- Holds the outer rings of a bearing pair in their head and carries the shaft seal. Datum: the head's front face, positive toward the nose.
- The rings sit in a 140.01 mm bore. Their front face lies at -6.00 to -6.76, depending on the pair, and wants about 20 kN in every case.
- The head offers eight M6 threads on a 154 mm circle, one of them at the top, and is 198 mm across. A flat 0.5 mm deep on its edge, 7.5° clockwise from the top as seen from the nose, shows which way round the part goes on.
- A 100 mm spindle nose turns in the middle at up to 300 rpm, axis horizontal.
- Rotary seal: 100 x 120 x 12, sprung lip toward the nose.
- A swarf shield begins at +31.
- Grinding fluid and grit strike the front.
- Build rate: 200 a year.

The clamp must work for any pair, so the spigot is 7 mm long, more than the deepest ring face. The flange then always stands 0.24 to 1 mm off the head and the screws load the rings, not the head. Eight M6 at 3 N m give about 2.5 kN each, 20 kN together. An O-ring in the spigot closes the gap left under the flange.

It is turned from C45, with spigot, clamping face and seal bore in one chucking so that the seal runs true. The seal enters from behind and stops against a step.

Fluid meets three things before the lip: a 101 mm bore that leaves 0.5 mm round the nose, a gutter 4 mm wide, and a 3 mm drain at the bottom. The flange slopes from 198 to 172 mm, and the screw heads are sunk in it. Its boss ends at +23, short of the shield.

The part in build123d (millimetres):

```python
"""Bearing retainer.

z = 0 is the flange's rear face, 0.24 to 1 mm in front of the head's face, from which the brief measures.
z points to the nose and x points up.
"""

import math
from build123d import *

CLEARANCE = {3: 3.4, 4: 4.5, 5: 5.5, 6: 6.6, 8: 9}
COUNTERBORE = {5: 10, 6: 11, 8: 15}
SPIGOT_FIT = 0.1
EDGE = 0.5  # usual chamfer
GROOVE_W = {2: 2.8, 3: 4}  # for O-rings of these cords
BOTTOM = 180  # where the drains lie


def evenly(count, first=0):
    return [first + 360 * k / count for k in range(count)]


def polar(r, angle, z=0):
    return (r * math.cos(math.radians(angle)), r * math.sin(math.radians(angle)), z)


COVER_RING = dict(bore=223, cord=2, root=223, z=6)
FRONT_BEARING = dict(bore=90, d=140, w=24, ball=15, balls=20, angular=True)  # 7018
HEAD_D = 198
HEAD_RING = dict(bore=155, cord=3, root=155.3, z=141)
TUBE_BORE = 124
RETAINER_RIM, RETAINER_SPIGOT_L = 3, 7
RETAINER_RING = dict(bore=137, cord=2, root=137, z=-4.4)
RETAINER_FACE_D, RETAINER_T, RETAINER_BOSS_D, RETAINER_L, RETAINER_BORE = 172, 12, 134, 22, 101
RETAINER_PCD = 154
RETAINER_ANGLES = evenly(8)
RETAINER_SCREW = 6
RETAINER_GRIP = 5.5
MARK_ANGLE, MARK_DEPTH = -7.5, 0.5  # small flat on the retainer's rim and the head's edge
SEAL_D = 120
SEAL_STOP = 15
SEAL_GUTTER_D, SEAL_GUTTER_W, SEAL_DRAIN_D = 114, 4, 3  # between the seal and the narrow bore before it
SEAL_DRAIN_AT = SEAL_STOP + SEAL_GUTTER_W / 2
COVER_GROOVE, HEAD_GROOVE, RETAINER_GROOVE = [(ring["root"], ring["z"], GROOVE_W[ring["cord"]]) for ring in (COVER_RING, HEAD_RING, RETAINER_RING)]
RETAINER_END = -RETAINER_SPIGOT_L
RETAINER = ([(FRONT_BEARING["d"] - SPIGOT_FIT, RETAINER_END, EDGE), (FRONT_BEARING["d"] - SPIGOT_FIT, 0), (HEAD_D, 0, 0.3), (HEAD_D, RETAINER_RIM), (RETAINER_FACE_D, RETAINER_T),
             (RETAINER_BOSS_D, RETAINER_T), (RETAINER_BOSS_D, RETAINER_L, EDGE)],
            [(TUBE_BORE + 2, RETAINER_END, EDGE), (TUBE_BORE + 2, 0), (SEAL_D + 1, 0), (SEAL_D, 1.5), (SEAL_D, SEAL_STOP), (SEAL_GUTTER_D, SEAL_STOP),
             (SEAL_GUTTER_D, SEAL_STOP + SEAL_GUTTER_W), (RETAINER_BORE, SEAL_STOP + SEAL_GUTTER_W), (RETAINER_BORE, RETAINER_L, EDGE)])
FROM_OUTSIDE = (0, 90, 0)


def corners(outside, inside):
    """Both sides of a turned outline as (radius, z), with their chamfers laid in."""
    loop = [*outside, *reversed(inside)]
    sides = ([], [])
    for k, (d, z, *edge) in enumerate(loop):
        here = Vector(d / 2, z)
        neighbours = [Vector(p[0] / 2, p[1]) for p in (loop[k - 1], loop[(k + 1) % len(loop)])]
        points = [here + (n - here).normalized() * edge[0] for n in neighbours] if edge else [here]
        sides[k >= len(outside)].extend((round(p.X, 4), round(p.Y, 4)) for p in points)
    return sides[0], sides[1][::-1]


def section(outline, grooves=()):
    """Half section of a turned piece; grooves are (root diameter, middle, width)."""
    outside, inside = corners(*outline)
    with BuildSketch(Plane.XZ) as sketch:
        with BuildLine():
            Polyline(*outside, *reversed(inside), close=True)
        make_face()
        for root, z, width in grooves:
            with Locations((root / 2, z)):
                Rectangle(root, width, align=(Align.MIN, Align.CENTER), mode=Mode.SUBTRACT)
    return sketch.sketch


def on_circle(pcd, angles, z=0):
    return Locations(*[Location(polar(pcd / 2, a, z), (0, 0, a)) for a in angles])


with BuildPart() as retainer:
    revolve(section(RETAINER, [RETAINER_GROOVE]), axis=Axis.Z)
    with on_circle(RETAINER_PCD, RETAINER_ANGLES, RETAINER_T):
        CounterBoreHole(CLEARANCE[RETAINER_SCREW] / 2, COUNTERBORE[RETAINER_SCREW] / 2, RETAINER_T - RETAINER_GRIP, RETAINER_T)
    with on_circle(HEAD_D, [MARK_ANGLE]):
        Box(2 * MARK_DEPTH, HEAD_D / 4, 2 * RETAINER_T, mode=Mode.SUBTRACT)
    with on_circle(RETAINER_BOSS_D, [BOTTOM], SEAL_DRAIN_AT):
        Cylinder(SEAL_DRAIN_D / 2, RETAINER_BOSS_D - SEAL_GUTTER_D + 2, rotation=FROM_OUTSIDE, mode=Mode.SUBTRACT)

result = retainer.part
```
